- Cross pin between two steel plates at the nose of a telescopic boom. It is used in two places.
- First place: it joins the telescope cylinder's rod eye to the plates. The eye has a 20 mm bore and is 98 mm wide.
- Second place: it only limits how far the plates can spread.
- The plates are 10 mm thick, with inner faces 100 mm apart and outer faces 120 mm apart. Both have reamed 20 mm holes. Welding and paint can add up to 2 mm over the outer faces.
- The cylinder pushes with 15 kN and pulls with 11.5 kN. Nothing turns on the pin in either place.
- It must not pinch the plates together, and must come out for service with hand tools.
- Rain and site dirt.
- 300 a year.

The wide eye loads the pin along most of its length. Taking the push as spread over 98 mm and carried at the plates' middles, 110 mm apart, the bending is 15 x 122 / 8 = 230 N m. On 20 mm that makes about 290 MPa, too near the yield of structural steel. I use 42CrMo4, hardened and tempered.

The shank is turned, hard-chromed and ground to 19.95 mm over the chrome, so it slides out after years in the rain. A head 28 mm across and 4 mm thick stops it on one side. The other end has an M8 thread for a bolt and washer.

The shank is 122.5 mm long, 2.5 mm more than the plates measure. The bolt therefore tightens on the pin and never squeezes the plates, even with thick paint, and a shim takes up the rest. Since nothing turns on it, the head needs no flat to lock it at work. But with a fully round head the pin would turn with its bolt when that is tightened or undone, and grips slip on the chrome. The head therefore has two flats, 24 mm apart, for a spanner. At the flats it still reaches 2 mm beyond the hole on each side.

The model, in build123d:

```python
"""Eye pin."""

from collections import namedtuple
from build123d import *

SIDE_SHIFT = 100
G14 = 13.157  # pipe thread G1/4
PITCH = {3: 0.5, 4: 0.7, 5: 0.8, 6: 1, 8: 1.25, 10: 1.5, 12: 1.75, 20: 2.5, G14: 1.337}
SIDE_ROOM = 2.5  # beside a hub and at a pin's end, for the tolerance of the fork's plate and tube and for the coat; a shim fills it
RUNNING = 0.05  # off the shaft
Pin = namedtuple("Pin", "d head washer thick screw spare")  # spare: its length beyond the fork, so that its bolt never clamps that
PIN_20, PIN_30, PIN_40 = Pin(20, 28, 34, 4, 8, SIDE_ROOM), Pin(30, 40, 48, 5, 10, SIDE_ROOM), Pin(40, 50, 58, 5, 12, SIDE_ROOM)
LINK_PIN = Pin(30, 38, 38, 4, 6, 1)  # its screw is sunk, to pass between the nose's sides
PIN_THREAD = 24
PIN_FLAT = 1
SPANNER = 24  # across the two flats on a head that no keeper holds
NOSE_Y, NOSE_T = 155, 20
LIFT_LUG_T = 25
SHIFT_REACH = 26
SHIFT_LUG_T = 12
SHIFT_ARM_Y = 272
OUTER = (160, 120, 6, 12)
INNER = (120, 100, 6, 12)
BOOM_CHEEK_T = 15
BOOM_GRIP = OUTER[1] + 2 * BOOM_CHEEK_T
NOSE_CHEEK_T = 10
NOSE_GRIP = INNER[1] + 2 * NOSE_CHEEK_T
HEAD_T = 10
HEAD_W = 68
LINK_GRIP = HEAD_W + 2 * HEAD_T
TONGUE_T = 50
EAR_T = 12
EAR_GAP = TONGUE_T + 2 * SIDE_ROOM
SWIVEL_GRIP = EAR_GAP + 2 * EAR_T
Ram = namedtuple("Ram", "bore rod tube closed stroke front pin foot_w eye_w ports")
BOOM_EYE_W = OUTER[1] - 2
LIFT_RAM = Ram(63, 35, 77, 835, 600, 780, 30, 60, BOOM_EYE_W, ((90, 48), (732, 48)))
SHIFT_FOOT, SHIFT_EYE = -NOSE_Y - NOSE_T - SHIFT_REACH, SHIFT_ARM_Y - SHIFT_REACH
SHIFT_RAM = Ram(40, 25, 50, SHIFT_EYE - SHIFT_FOOT - SIDE_SHIFT / 2, SIDE_SHIFT, 340, 20, 25, 25, ((62, 34), (204, 34)))
SHIFT_GRIP = SHIFT_RAM.eye_w + 2 + 2 * SHIFT_LUG_T
FOOT_GRIP = LIFT_RAM.foot_w + 2 + 2 * LIFT_LUG_T
DOWN = (Align.CENTER, Align.CENTER, Align.MAX)


def outline(*corners):
    """A polygon; a corner (x, y, r) is rounded."""
    with BuildSketch() as sketch:
        Polygon(*[c[:2] for c in corners], align=None)
        for x, y, r in (c for c in corners if len(c) == 3):
            fillet(sketch.vertices().sort_by_distance((x, y, 0))[0], r)
    return sketch.sketch


def turn(profile, mode=Mode.ADD):
    """Revolves a half section of (radius, height) about Z."""
    revolve(Plane.XZ * outline(*profile), Axis.Z, mode=mode)


def block(x, y, z, mode=Mode.ADD):
    with Locations((sum(x) / 2, sum(y) / 2, sum(z) / 2)):
        Box(abs(x[1] - x[0]), abs(y[1] - y[0]), abs(z[1] - z[0]), mode=mode)


def sink(d, deep, *places):
    with Locations(*places):
        Cylinder(d / 2, deep, align=DOWN, mode=Mode.SUBTRACT)


def blind(d, deep, *places):
    """A drilled hole that ends in the drill's point."""
    sink(d, deep, *places)
    with Locations(*places), Locations((0, 0, -deep)):
        Cone(0, d / 2, 0.3 * d, align=DOWN, mode=Mode.SUBTRACT)


def core(d):
    return round(d - PITCH[d] + 0.01, 1)


def tapped(d, deep, *places):
    blind(core(d), deep + 3 * PITCH[d], *places)
    sink(d, deep, *places)


def pin_profile(size, tip):
    r = (size.d - RUNNING) / 2
    return [(0, -size.thick), (size.head / 2 - 1, -size.thick), (size.head / 2, 1 - size.thick), (size.head / 2, 0), (r, 0),
            (r, tip - 1), (r - 1, tip), (0, tip)]


def head_flat(size):
    block((size.d / 2 + PIN_FLAT, size.head), (-size.head, size.head), (-size.thick, 0), Mode.SUBTRACT)


def spanner_flats(size):
    """They hold the pin while its bolt is turned."""
    for side in (-1, 1):
        block((side * SPANNER / 2, side * size.head), (-size.head, size.head), (-size.thick, 0), Mode.SUBTRACT)


def headed_pin(size, grip, keyed):
    with BuildPart() as part:
        turn(pin_profile(size, grip + size.spare))
        tapped(size.screw, PIN_THREAD, (0, 0, grip + size.spare))
        if keyed:
            head_flat(size)
        else:
            spanner_flats(size)
    return part.part


PINS = {"heel_pin": (PIN_40, BOOM_GRIP, True), "lift_pin": (PIN_30, BOOM_GRIP, True), "foot_pin": (PIN_30, FOOT_GRIP, True),
        "nose_pin": (PIN_30, NOSE_GRIP, True), "swivel_pin": (PIN_30, SWIVEL_GRIP, True), "link_pin": (LINK_PIN, LINK_GRIP, True),
        "boom_pin": (PIN_20, BOOM_GRIP, True), "eye_pin": (PIN_20, NOSE_GRIP, False), "shift_pin": (PIN_20, SHIFT_GRIP, False)}

result = headed_pin(*PINS['eye_pin'])
```
